- A recess in the side of a vehicle's battery cabinet. It holds an emergency stop and leaves space for controls that the customer adds later.
- Datum: X along the cabinet from its middle, Z from the floor, depth from the outer face of the 2 mm steel skin. The recess sits behind an opening in that skin.
- Room in the skin: X 80 to 500, Z 150 to 325.
- Stop button: a 22 mm device with a 60 mm collar, at X 145, Z 232. It stands 39 mm above its panel and reaches 45 mm behind it.
- The battery's front lies 80 mm behind the skin's face.
- Beside the button: at least 250 x 140 mm of plain panel.
- Passing people should not catch on the button, yet a palm must reach it.
- 100 a year.

Depth is the tight dimension. With the panel 25 mm behind the skin's face, the button's rear ends at 25 + 2 + 45 = 72 mm, 8 mm short of the battery. The head then stands only 14 mm out of the side, less to catch on but easy to strike.

The recess is a tray of 2 mm DC01, cut and folded: one panel with four flanges that reach forward to the back of the skin and are welded there. The corners are open for a weld. Inside it measures 365 x 152 mm.

A single 22.3 mm hole takes the button, 45 mm from one end. Past its collar 290 mm of panel stays plain, for the customer to drill.

The model, in CadQuery:

```python
"""Blank pocket. X and Z are the brief's; Y runs into the cabinet, and the skin's outer face lies at Y = -895."""

import cadquery as cq

SHEET = 2
SEAM = 0.1  # root gap of a welded corner
BUTTON_HOLE = 22.3
CAB_Y = 895
POCKET_DEEP = 25
BLANK_POCKET = (100, 465, 160, 312)
SERVICE_STOP = (145, 232)

BEND = 2 * SHEET  # outside radius of a bend


def channel(plane, origin, width, length):
    """A folded sheet channel, open towards -Y, centred on its origin along its length."""
    w, d = width / 2, POCKET_DEEP
    return (
        cq.Workplane(plane, origin=origin)
        .moveTo(-w, 0)
        .lineTo(-w, d - BEND)
        .tangentArcPoint((BEND, BEND))
        .lineTo(w - BEND, d)
        .tangentArcPoint((BEND, -BEND))
        .lineTo(w, 0)
        .lineTo(w - SHEET, 0)
        .lineTo(w - SHEET, d - BEND)
        .tangentArcPoint((-SHEET, SHEET))
        .lineTo(-w + BEND, d - SHEET)
        .tangentArcPoint((-SHEET, -SHEET))
        .lineTo(-w + SHEET, 0)
        .close()
        .extrude(length / 2, both=True)
    )


def panel_pocket(limits):
    """A pan with four flanges; the bends stop at the corners, and the flanges run on to the weld seams."""
    x0, x1, z0, z1 = limits
    inner_x, inner_z = x1 - x0, z1 - z0
    outer_x, outer_z = inner_x + 2 * SHEET, inner_z + 2 * SHEET
    mouth = ((x0 + x1) / 2, SHEET - CAB_Y, (z0 + z1) / 2)
    flange = POCKET_DEEP - BEND

    side_flanges = (
        cq.Workplane("XZ", origin=mouth)
        .rarray(inner_x + SHEET, 1, 2, 1)
        .rect(SHEET, inner_z - SEAM)
        .extrude(-flange)
    )
    end_flanges = (
        cq.Workplane("XZ", origin=mouth)
        .rarray(1, inner_z + SHEET, 1, 2)
        .rect(inner_x - SEAM, SHEET)
        .extrude(-flange)
    )
    return (
        channel("XY", mouth, outer_x, outer_z - 2 * BEND)
        .union(channel("ZY", mouth, outer_z, outer_x - 2 * BEND))
        .union(side_flanges)
        .union(end_flanges)
    )


button_hole = (
    cq.Workplane("XZ", origin=(0, POCKET_DEEP - CAB_Y, 0))
    .center(*SERVICE_STOP)
    .circle(BUTTON_HOLE / 2)
    .extrude(-3)
)

result = panel_pocket(BLANK_POCKET).cut(button_hole)
```
